The front, sides and rear edges of an indoor vacuum oven's cabinet, 600 mm wide, 400 deep and 425 high, enclose its base and top; 200 a year. From the chamber's axis, at mid-height and 210 mm from the left, the front passes 245 mm heaters with top clamps 82 mm wide, within 135 mm radius, and takes four M6 screws on a 266 mm circle at 45°, M8 hinge screws 188 and 158 left, 44 below, a 4 mm dowel 175 left, 57 below, and, centred 312 right, a 92 mm controller 61 above, 16 mm lamps 36 either side, 15 below, and a 22.2 x 30.4 mm rocker 72 below. Behind, 364 right, sit a C14 inlet 150.5 below and a cut-out 94.5 above; covers close the 530 mm back and a 320 x 340 mm right-side hatch, and the open door takes 100 N, 329 mm ahead.

Chamber, hinge and controls all locate on the front, so I cut every hole in one laser-cut blank of 1.2 mm DC01 steel. Four folds make the front corners and the rear edges, with no press tool. Powder coating follows welding.

The chamber opening is 250 mm across, 2.5 mm clear of the heaters all round. At its top an 88 mm wide channel rises to 137 mm from the axis, so the heater clamps pass through as well.

The left rear edge is 20 mm wide. The right one is 50 mm, because it has to hold the inlet's 32 mm wide cut-out.

The hatch leaves at least 40 mm of sheet on every side, which keeps the cover's screw holes clear of the folds.

The door puts 100 N x 0.329 m = 33 Nm into the front. 1.2 mm sheet can't take that alone: in the 85 mm between opening and left corner, with half the moment going up and half down, it would see 16.5 Nm / (85 x 1.2² / 6 mm³) = 810 MPa, and DC01 yields at 280 MPa or less. So the front stays flat round hinge and chamber, and before a door is hung, a doubler, a separate 3 mm S355 plate with the same holes, must be welded behind it, from the hinge to the chamber's screws. I ask the doubler's designer for a plate 310 mm across round the chamber and 160 mm high at the hinge, ending 7 mm short of the left corner to clear the fold. Beside the opening it is then 78 mm wide and sees 16.5 Nm / (78 x 3² / 6 mm³) = 141 MPa, where S355 yields at 355 MPa.

The part in OpenSCAD (millimetres):

```openscad
// Cabinet body.
// Origin: middle of the front's outer face, 90 mm right of the chamber's axis;
// x right, y to the back, z up. AXIS_Z, BLOCK_Z, INLET_Z and LIMITER_Z are
// heights above the bench, with the cabinet on feet FOOT_H high.

$fn = 96;

WIDTH = 600;
HEIGHT = 425;
SHEET = 1.2;
DEPTH = 400;
LIP = 20;
INLET_RETURN = 50;
FOOT_H = 48;
AXIS_X = -90;
AXIS_Z = FOOT_H + HEIGHT / 2;
COVER_X = (LIP - INLET_RETURN) / 2;
COVER_W = WIDTH - LIP - INLET_RETURN - 1;
HATCH_L = 320;
HATCH_H = 340;
HATCH_LAP = 16;
HATCH_SCREWS = [for (s = [-1:1], e = [-1:1]) if (s != 0 || e != 0)
    [s * (HATCH_L + HATCH_LAP) / 2, e * (HATCH_H + HATCH_LAP) / 2]];
CLINCH_HOLE = 5.4;
// heater clamps, leads and sensors lie in a channel along the chamber's top
MOUTH_R = 125;
CHANNEL_R = 137;
CHANNEL_W = 88;
FLANGE_D = 284;
FLANGE_BOLTS = [for (a = [45:90:315]) 133 * [cos(a), sin(a)]];
HINGE_R = 153;
LUG_SEAT = 23;
BLOCK_H = 48;
THRUST_T = 1;
BLOCK_Z = AXIS_Z - LUG_SEAT - THRUST_T - BLOCK_H / 2;
BLOCK_DOWEL = [-22, -9];
BLOCK_BOLTS = [[-35, 4], [-5, 4]];
FASCIA_X = 222;
CONTROLLER_Z = 61;
LAMP_X = 36;
LAMP_Z = -15;
SWITCH_Z = -72;
INLET_X = 274;
INLET_Z = 110;
INLET_PITCH = 40;
LIMITER_Z = 355;
LIMITER_PITCH = 28;
eps = 0.01;

module rounded_rectangle(l, w, r) {
    offset(r = r)
        square([l - 2 * r, w - 2 * r], center = true);
}

// lets the chamber pass with its heaters on
module mouth_outline() {
    intersection() {
        translate([-CHANNEL_W / 2, 0])
            square([CHANNEL_W, FLANGE_D]);
        circle(CHANNEL_R, $fn = 360);
    }
    circle(MOUTH_R, $fn = 360);
}

module chamber_opening() {
    mouth_outline();
    for (p = FLANGE_BOLTS)
        translate(p)
            circle(d = 6.6);
}

module hinge_holes() {
    translate([-HINGE_R, BLOCK_Z - AXIS_Z]) {
        for (p = BLOCK_BOLTS)
            translate(p)
                circle(d = 9);
        translate(BLOCK_DOWEL)
            circle(d = 4.3);
    }
}

module instrument_holes() {
    translate([0, CONTROLLER_Z])
        square(92.3, center = true);  // IEC 61554: 92 +0.8
    for (x = [-LAMP_X, LAMP_X])
        translate([x, LAMP_Z])
            circle(d = 16.3);
    translate([0, SWITCH_Z])
        square([22.2, 30.4], center = true);
}

module inlet_holes() {
    // for the IEC 60320 C14 inlet
    translate([INLET_X, INLET_Z - AXIS_Z]) {
        square([32, 27.5], center = true);
        for (s = [-1, 1])
            translate([0, s * INLET_PITCH / 2])
                circle(d = 3.4);
    }
    // for the limiter's reset button and screws
    translate([INLET_X, LIMITER_Z - AXIS_Z]) {
        circle(d = 10);
        for (s = [-1, 1])
            translate([0, s * LIMITER_PITCH / 2])
                circle(d = 4.5);
    }
}

module hatch_holes() {
    translate([DEPTH / 2, 0]) {
        rounded_rectangle(HATCH_L, HATCH_H, 10);
        for (p = HATCH_SCREWS)
            translate(p)
                circle(d = CLINCH_HOLE);
    }
}

module sheet_cut() {
    translate([0, 0, -SHEET - eps])
        linear_extrude(SHEET + 2 * eps)
            children();
}

difference() {
    linear_extrude(HEIGHT, center = true)
        difference() {
            translate([0, DEPTH / 2])
                difference() {
                    rounded_rectangle(WIDTH, DEPTH, 2 * SHEET);
                    rounded_rectangle(WIDTH - 2 * SHEET, DEPTH - 2 * SHEET, SHEET);
                }
            translate([COVER_X, DEPTH])
                square([COVER_W + 1, 4 * SHEET], center = true);
        }

    // front; the doubler welded behind it has the same chamber and hinge holes
    rotate([90, 0, 0])
        sheet_cut() {
            translate([AXIS_X, 0]) {
                chamber_opening();
                hinge_holes();
            }
            translate([FASCIA_X, 0])
                instrument_holes();
        }

    // back
    translate([0, DEPTH - SHEET, 0])
        rotate([90, 0, 0])
            sheet_cut()
                inlet_holes();

    // hatch
    translate([WIDTH / 2, 0, 0])
        rotate([90, 0, 90])
            sheet_cut()
                hatch_holes();
}
```
